The warm end of a displacer, moving 25 mm once a second in an 89 mm cylinder, needs a cap; 300 a year. Zero is the end of its phenolic tube, which has an 80 mm bore, with z towards the warm end. The regenerator's last disc, 80 mm across, lies at z = -18. The cylinder's end comes to z = 25.5 at the top of the stroke. An 11.95 mm rod on the axis ends at z = 8 and hangs the cap on a hardened pin, 6 × 40 mm, at z = 16, with 480 N if the motor stalls at mid-stroke. Two 4 × 20 mm pins come in radially through the tube at z = -9, from opposite sides, and their outer ends lie 42.5 mm from the axis, under a wear ring 86 mm inside. A PTFE ring, 4 mm wide and 86.2 mm inside, rides on an O-ring of 81 × 3 and seals to the cylinder. Helium must pass through, spread evenly over the disc.

The cap reverses twice a second and stays near room temperature, so aluminium suits it. I turn it from 6061-T6 and anodise it. The head is 88 mm across and 24 mm thick, which leaves 1.5 mm at the top of the stroke. An 18 mm plug with 0.1 mm of play for epoxy enters the tube, and two radial holes take the pins that back up the bond.

Six 9 mm holes on a 30 mm radius carry the gas. They open into a recess 72 mm wide and 3 mm deep, so the flow spreads before it meets the disc.

The ring's groove is 4.1 mm wide with an 81 mm root, which squeezes the O-ring by 13 per cent. The rod's socket is 12.2 mm across and 17 mm deep, 1 mm deeper than the rod. The pin's hole grips it for about 14 mm on each side of the rod and opens to 6.6 mm further out, so the pin slides freely through the outer 24 mm before it is pressed.

CAD program (CadQuery, mm):

```python
"""Warm cap."""

from math import cos, radians, sin, tan
import cadquery as cq


def polar(r, *angles):
    return [(r * cos(radians(a)), r * sin(radians(a))) for a in angles]


CLEAR = {3: 3.4, 4: 4.5, 5: 5.5, 6: 6.6, 8: 9, 12: 13}
press_grip, lead_l, edge = 0.02, 1.5, 0.5
lead_h = lead_l * tan(radians(30))  # lead-in for O-rings
gas_d = 9
station_floor = 16
flange_z = 382
flange_t = 10
boss_h = 17
block_down = 58
axis_z = flange_z + flange_t + boss_h + block_down
plug_l = 19
plug_z = -block_down - plug_l
rod_d = 12
throw = 12.5
eye_end = 8
end_gap = 1.5
displacer_z = station_floor + end_gap + throw
displacer_l = axis_z + plug_z - end_gap - throw - displacer_z
gap_d = 88
matrix_d = 80
glue_play = 0.1
warm_cap_t, warm_plug_l, plenum_d, plenum_h, warm_holes = 24, 18, 72, 3, polar(30, *range(0, 360, 60))
warm_z = displacer_l - warm_cap_t
cap_pin_d = 4
cap_pin_l = 20
warm_pin_z = warm_z - warm_plug_l / 2
rod_pin_d, rod_pin_l, rod_pin_z, rod_socket_d, rod_socket_l = 6, 40, displacer_l - eye_end, rod_d + 0.2, 2 * eye_end + 1
ring_bore = 86
seal_groove_d = 81
seal_groove_w = 4.1
seal_z = 6

cap_r = gap_d / 2
plug_r = (matrix_d - glue_play) / 2

# plug, seal groove and lead-in in one turned profile
body = (
    cq.Workplane("XZ")
    .polyline([
        (0, -warm_plug_l),
        (plug_r - edge, -warm_plug_l),
        (plug_r, -warm_plug_l + edge),
        (plug_r, 0),
        (cap_r, 0),
        (cap_r, seal_z - seal_groove_w / 2),
        (seal_groove_d / 2, seal_z - seal_groove_w / 2),
        (seal_groove_d / 2, seal_z + seal_groove_w / 2),
        (cap_r, seal_z + seal_groove_w / 2),
        (cap_r, warm_cap_t - lead_l),
        (cap_r - lead_h, warm_cap_t),
        (0, warm_cap_t),
    ])
    .close()
    .revolve(360, (0, 0, 0), (0, 1, 0))
)

# plenum, rod socket and gas holes
body = (
    body.faces("<Z").workplane(origin=(0, 0, -warm_plug_l)).hole(plenum_d, plenum_h)
    .faces(">Z").workplane(origin=(0, 0, warm_cap_t)).hole(rod_socket_d, rod_socket_l)
    .faces(">Z").workplane(origin=(0, 0, warm_cap_t)).pushPoints(warm_holes).hole(gas_d)
)

# rod pin: press fit in the middle, clearance from both sides
rod_pin_plane = cq.Workplane("XZ", origin=(0, 0, rod_pin_z - warm_z))
rod_pin_hole = rod_pin_plane.circle((rod_pin_d - press_grip) / 2).extrude(gap_d, both=True)
rod_pin_entry = (
    rod_pin_plane.workplane(offset=rod_pin_l / 2)
    .circle(CLEAR[rod_pin_d] / 2)
    .extrude(gap_d / 2)
)

# blind holes for the cap pins
cap_pin_hole = (
    cq.Workplane("XZ", origin=(0, 0, warm_pin_z - warm_z))
    .workplane(offset=ring_bore / 2 - cap_pin_l - 1)
    .circle((cap_pin_d + glue_play) / 2)
    .extrude(cap_pin_l + 1)
)

result = (
    body.cut(rod_pin_hole)
    .cut(rod_pin_entry)
    .cut(rod_pin_entry.mirror("XZ"))
    .cut(cap_pin_hole)
    .cut(cap_pin_hole.mirror("XZ"))
)
```
